Two preloaded coil springs bring a tug's rolling cradle back to level. Each stands upright on a 15 mm steel shelf and needs something inside it that keeps it in place and also limits its travel.

Zero is the shelf's top. The spring is 94 mm outside, of 15 mm wire, and 210 mm long at rest; its coils close at about 143 mm. A cap sits on top, with a 60 mm pilot that reaches down inside the spring to 155 mm. At full roll the cap sinks by 36 mm, and it must meet a solid stop before the coils close. An M20 cap screw with a 30 mm head comes up through a 34 mm hole in the shelf and holds the cap down against 5.3 kN. Its head has to bear on your part, and its shank slides as the cap sinks. Outdoor use; 40 a year.

The part is a post: 60 mm bar in S355, faced, drilled and bevelled at the foot on a lathe, then welded to the shelf and zinc-plated with it.

The spring's inside is 94 − 2 × 15 = 64 mm, so a 60 mm post holds it upright with 2 mm to spare all round.

The length follows from the travel. The cap's pilot ends 155 mm above the shelf and must sink 36 mm. A post of 117 mm stops it after 38 mm, when the spring is still 172 mm long and well clear of closing.

A 21 mm bore lets the M20 screw slide. Around it the screw's 30 mm head bears on the post's lower face, on about 360 mm², so the 5.3 kN preload presses with only 15 MPa. The face, 48 mm across inside the bevel, also overlaps the shelf's 34 mm hole by 7 mm all round and stands firmly for welding.

A plain foot would leave its weld no room: the spring around it and the screw's head in the shelf's hole each leave only 2 mm, and the weld must hold the 5.3 kN that pull the post off the shelf. So the foot has a 6 mm bevel at 45° round its outside, filled by the weld and dressed flush with the 60 mm bar, so that the spring still sits flat. The weld's throat of about 4 mm bears less than 10 MPa.

CAD program (FreeCAD, mm):

```python
"""Spring guide."""

import FreeCAD as App
import Part
from FreeCAD import Vector

CLEAR = {3: 3.2, 5: 5.8, 6: 6.6, 8: 9, 10: 11, 12: 13.5, 16: 17.5, 20: 21, 24: 26}  # ISO 273 clearance holes
SPRING_L = 210
SPRING_PILOT = 60
SPRING_CAP = (10, 55)
SPRING_TRAVEL = 38
SPRING_BOLT = (20, 180)
GUIDE_BEVEL = 6  # round the foot; the weld fills it and is dressed flush, clear of the spring

GUIDE_L = SPRING_L - SPRING_CAP[1] - SPRING_TRAVEL

foot = Part.makeCone(SPRING_PILOT / 2 - GUIDE_BEVEL, SPRING_PILOT / 2, GUIDE_BEVEL)
pilot = Part.makeCylinder(SPRING_PILOT / 2, GUIDE_L - GUIDE_BEVEL, Vector(0, 0, GUIDE_BEVEL))
bore = Part.makeCylinder(CLEAR[SPRING_BOLT[0]] / 2, GUIDE_L)

result = foot.fuse(pilot).cut(bore).removeSplitter()
Part.show(result)
```
